The lower section of a guard's leg is an upright steel tube, 50 mm square with 6 mm outer corners and 4.8 mm walls. It ends 51 mm above the ground. This piece closes that end and takes the M12 stud of a levelling foot on the tube's axis, with a lock nut below. The leg presses down with 1.5 kN and is sometimes knocked sideways. Feet are adjusted on site, now and then years later. 600 a year.

A threaded plate welded under the tube is the shortest way from stud to walls. I take 12.7 mm of S235: it gives the M12 thread slightly more than one diameter of length, so no welded nut is needed and the stud can be turned for years.

The outline repeats the tube's, 50 mm square with 6 mm corners, so nothing sticks out to catch a broom, and the weld runs round a flush seam. The span inside the walls is only about 40 mm, so 1.5 kN hardly bends a plate this thick; the thread sets the thickness, not the load. Laser cutting gives the outline and the hole, which is then tapped right through. It is coated with the sleeve.

CAD program (CadQuery, mm):

```python
"""Sleeve plate."""

import cadquery as cq

PLATE_13 = 12.7
SLEEVE = 50
SLEEVE_Z = (51, 495)

result = (
    cq.Workplane("XY", origin=(0, 0, SLEEVE_Z[0] - PLATE_13))
    .rect(SLEEVE, SLEEVE)
    .extrude(PLATE_13)
    .edges("|Z")
    .fillet(6)
    .faces(">Z")
    .workplane(origin=(0, 0, SLEEVE_Z[0]))
    .hole(12)
)
```
